A sumo robot's front tower is a stack of bricks held only by stud grip, and an opponent on its wedge tries to pull the layers apart. This part locks the stack on one side by joining its lowest beam to one near the top; it sees a pull of up to 40 N. Take the lower pin as datum: the upper pin is 48 mm above it, both horizontal. The pins are 4.72 mm across, with a collar of 5.8 x 0.7 mm at the joint and barbs of 5.55 mm that catch 7.15 mm beyond it. The tower's face lies 0.1 mm behind the joint plane. Other beams leave 16.2 mm centred on the line of the pins, and the floor is 9.4 mm below the lower one. It should also fit 8 mm hole patterns elsewhere. Two are needed a year, for indoor use.

Only two pins matter here, but the part should be reusable, so I make it a plain bar with seven holes at 8 mm pitch; the end holes are the 48 mm apart that the tower needs. Two pieces justify no tool, so it is sintered in PA12, lying flat.

The bar is 7.8 mm thick, which lets the pins' barbs open in the far counterbore. Each hole is 4.95 mm, with counterbores of 6.2 x 0.8 mm on both faces for collar or barbs. It has no studs, so it slides straight in from the side.

It is 7.5 mm wide with round ends, which stay 5.6 mm off the floor. At a hole, 17.9 mm² of nylon is left, and 40 N makes 2.2 MPa there. The joint will give through play in the pins long before the bar stretches.

The model, in CadQuery:

```python
"""Liftarm 1x7, drawn lying along x with its middle hole at the origin; the tower's lower pin goes through an end hole, 24 mm from there."""

import cadquery as cq

PITCH = 8
GAP = 0.2
HOLE_D = 4.95  # Technic's 4.9, opened so that an axle runs in a printed hole
CBORE_D = 6.2
CBORE_H = 0.8
BEAM_W = PITCH - GAP
LIFTARM_W = 7.5

n = 7

result = (
    cq.Workplane("XY")
    .slot2D((n - 1) * PITCH + LIFTARM_W, LIFTARM_W)
    .extrude(BEAM_W / 2, both=True)
    .faces(">Z")
    .workplane(origin=(0, 0, 0))
    .rarray(PITCH, PITCH, n, 1)
    .cboreHole(HOLE_D, CBORE_D, CBORE_H)
    .faces("<Z")
    .workplane(origin=(0, 0, 0))
    .rarray(PITCH, PITCH, n, 1)
    .circle(CBORE_D / 2)
    .cutBlind(-CBORE_H)
)
```
